A 12 mm shaft leaves the side of a sealed aluminium housing to swing a camera arm. We need the part that closes the hole round it and keeps the shaft's bearing in. Zero is the bearing's outer face.

- The housing's bore is 21 mm and ends at its side wall, at 6 mm.
- The bearing is 12 x 21 x 5. Only its outer ring, beyond 18 mm diameter, may be touched. It can push outwards with 250 N.
- A 12 x 18 x 4 twin-lip seal must run on the shaft between 14 and 18 mm.
- The swinging arm's face is at 19 mm.
- A ledge of the housing lies 12 mm below the shaft's axis, out to 13 mm.

Outside there is up to 1 bar of dirty water; inside, gas at 0.5 bar. The seal will need changing, so the part must come out again without harm to the housing. Yearly need: 200.

This is a turned ring of 303 stainless, since it stands in dirty water and every face is round.

A 21.07 mm spigot, 6 mm long, presses into the 21 mm bore. The interference holds the bearing against its 250 N without screws, since a round flange for them would meet the ledge. A groove in the spigot, 2 mm wide and 1.15 mm deep, takes a 1.5 mm O-ring, because a press fit alone is no water seal. The inner face is relieved to 18 mm diameter, 0.5 mm deep, so that it bears on the bearing's outer ring only.

Outside the housing the body is 23 mm across and clears the ledge by 0.5 mm. It ends at 18.5 mm, 0.5 mm short of the arm. The seal's pocket opens outwards, with its floor at 14 mm, and a 13 mm bore clears the shaft.

A second groove round the body, 2 mm wide and 1.5 mm deep, gives a puller its grip.

CAD program (CadQuery, mm):

```python
"""Seal cap."""

import cadquery as cq

CAP_PRESS = 0.07
GROOVE = (2, 1.15)
B6801 = (12, 21, 5)
LIFT_SEAL = (12, 18, 4)
LID_W = 82
LINK_X = 54
LIFT_BEARING_X = 30


def revolved(profile):
    """Turns a profile of (diameter, z) points about Z."""
    return cq.Workplane("XZ").polyline([(d / 2, z) for d, z in profile]).close().revolve(360, (0, 0), (0, 1))


def ring_groove(d, z, width, depth):
    return revolved([(d + 1, z - width / 2), (d - 2 * depth, z - width / 2), (d - 2 * depth, z + width / 2), (d + 1, z + width / 2)])


spigot, length = LID_W / 2 - LIFT_BEARING_X - B6801[2], LINK_X - 0.5 - LIFT_BEARING_X - B6801[2]
seat, floor = B6801[1] + CAP_PRESS, length - LIFT_SEAL[2] - 0.5

result = (
    revolved([(18, 0), (seat - 0.6, 0), (seat, 0.6), (seat, spigot), (23, spigot), (23, length - 1), (21, length), (LIFT_SEAL[1] + 0.6, length), (LIFT_SEAL[1], length - 0.3),
              (LIFT_SEAL[1], floor), (13, floor), (13, 0.5), (18, 0.5)])
    .cut(ring_groove(seat, spigot / 2, *GROOVE))
    .cut(ring_groove(23, spigot + 4, 2, 1.5))  # for a puller
)
```
